This part closes the underside of a servo, backs its circuit board and clamps the lead's strain relief. z is measured up from the finished underside, x and y from the centre, in mm.

- Middle case: starts at z 7.2 with an outline of 40.8 × 20.2. A lip hangs from it to z 6.5, its outer face 0.65 inside that outline.
- Screws: 1.7 × 10, heads 3.2 × 1.4, into the middle case at x ±7.5, y ±18. Heads may not pass the underside.
- Board: 16.8 × 32, centred at y 0.5, underside at z 3.1. Its two +y corners are cut off, 3.5 along x and 2 along y, to clear the screw posts. Its chips need 1.8 below it.
- Strain relief: neck 5.6 wide, 3.4 high and 1.4 long, in the +y end wall. The middle case closes over it at z 7.2, and it must be squeezed by 0.4.

Dusty floors; 200,000 a year; no drops of glue, please.

The heights are nearly all spoken for. A 1.1 mm floor leaves 2.0 mm under the board for its chips. Ledges round the four corner posts end at z 2.9, so they back the board with 0.2 mm of play and don't clamp it.

The notch for the strain relief is 5.6 mm wide with its bottom at z 4.2. Closed at 7.2 it is 3.0 mm high, which squeezes the 3.4 mm neck by the 0.4 asked.

A 0.55 mm skirt passes outside the middle case's lip with 0.1 mm of play. The step hinders dust and locates the cover.

Screw heads seat at z 2.3 and end 0.9 mm above the underside. The 10 mm screws then reach 5.8 mm into the case.

It is injection moulded in glass-filled nylon, with 1.3 mm walls. The notch runs out at the rim, so two plain mould halves are enough.

CAD program (CadQuery, mm):

```python
"""Bottom cover."""

import math
import cadquery as cq

LENGTH, WIDTH, CORNER = 41.3, 20.7, 2.9
LOW_SEAM = 7.2
SEAM = 28.0
SEAM_GAP = 0.1
LID_DRAFT = 2.0
CASE_DRAFT = 0.7
COVER_DRAFT = 1.0
EDGE_R = 0.3
WALL = 1.3
FLOOR = 1.1
SKIRT = 0.55
LIP_H = 0.7
INSIDE_R = 0.3
ROOM_R = 0.6
PLAY = 0.2
SCREW_X, SCREW_Y = 7.5, 18.0
COVER_SEAT = 2.3
COVER_BORE = 3.4
COVER_CLEAR = 1.9
POST_R = 1.8
NOTCH_H, NOTCH_R = 1.3, 2.1
BOARD_Z = 3.1
LEDGE_R = 3.6
RELIEF_Z = 5.7
RELIEF_NECK = (5.6, 3.0)
RELIEF_NECK_R = 0.5
LOW_INSET = (SEAM - SEAM_GAP - LOW_SEAM) * math.tan(math.radians(CASE_DRAFT))
RELIEF_Y = LENGTH / 2 - LOW_INSET
CORNER_SCREWS = [(x, y) for y in (SCREW_Y, -SCREW_Y) for x in (-SCREW_X, SCREW_X)]


def drafted(plan, z, height, angle):
    """A prism on a plan at height z, whose sides lean in by angle; it hangs down if height is negative."""
    return cq.Workplane("XY", origin=(0, 0, z)).placeSketch(plan).extrude(height, taper=angle)


def outline(inset=0.0):
    """The case's plan, drawn in by inset."""
    return (
        cq.Sketch()
        .rect(WIDTH - 2 * inset, LENGTH - 2 * inset)
        .vertices()
        .fillet(CORNER - inset)
    )


def corner_fields(radius):
    """Four fields that run from an arc about each corner screw out past the walls."""
    side = 10
    return (
        cq.Sketch()
        .rarray(2 * (SCREW_X - radius) + side, 2 * (SCREW_Y - radius) + side, 2, 2)
        .rect(side, side)
        .reset()
        .vertices()
        .fillet(radius)
    )


def room(inset, post_r=POST_R):
    """The plan of the room inside the walls, between the corner posts."""
    width, length = WIDTH - 2 * inset, LENGTH - 2 * inset
    return (
        cq.Sketch()
        .rect(width, length)
        .rarray(width, length, 2, 2)
        .rect(width - 2 * (SCREW_X - post_r), length - 2 * (SCREW_Y - post_r), mode="s")
        .reset()
        .vertices("not (>X or <X or >Y or <Y)")
        .fillet(post_r)
        .reset()
        .vertices(">X or <X or >Y or <Y")
        .fillet(ROOM_R)
    )


def lead_notch():
    """The cover's notch for the strain relief, from inside the end wall outwards."""
    width, height = RELIEF_NECK
    return (
        cq.Workplane("XZ", origin=(0, RELIEF_Y - 2 * WALL, RELIEF_Z + height / 2))
        .rect(width, 2 * height)
        .extrude(-3 * WALL)
        .edges("|Y")
        .fillet(RELIEF_NECK_R)
    )


rim, step = LOW_SEAM - SEAM_GAP, LOW_SEAM - LIP_H
cover = drafted(outline(LOW_INSET), rim, -rim, COVER_DRAFT).faces("<Z").edges().fillet(EDGE_R)
cover = cover.cut(drafted(corner_fields(NOTCH_R), 0, NOTCH_H, LID_DRAFT))

# Room with four ledges that back the board, and the step for the middle case's lip
hollow = (
    drafted(room(LOW_INSET + WALL), step, FLOOR - step, COVER_DRAFT)
    .faces("<Z")
    .edges()
    .fillet(INSIDE_R)
    .cut(drafted(corner_fields(LEDGE_R), FLOOR, BOARD_Z - PLAY - FLOOR, COVER_DRAFT))
)
cover = (
    cover.cut(hollow)
    .cut(drafted(outline(LOW_INSET + SKIRT), rim, step - rim, LID_DRAFT))
    .cut(lead_notch())
)

# Counterbored screw holes in the notches
screws = cq.Workplane("XY").pushPoints(CORNER_SCREWS)
cover = cover.cut(screws.circle(COVER_BORE / 2).extrude(COVER_SEAT))
cover = cover.cut(
    cq.Workplane("XY", origin=(0, 0, COVER_SEAT))
    .pushPoints(CORNER_SCREWS)
    .circle(COVER_CLEAR / 2)
    .extrude(rim - COVER_SEAT)
)

result = cover
```
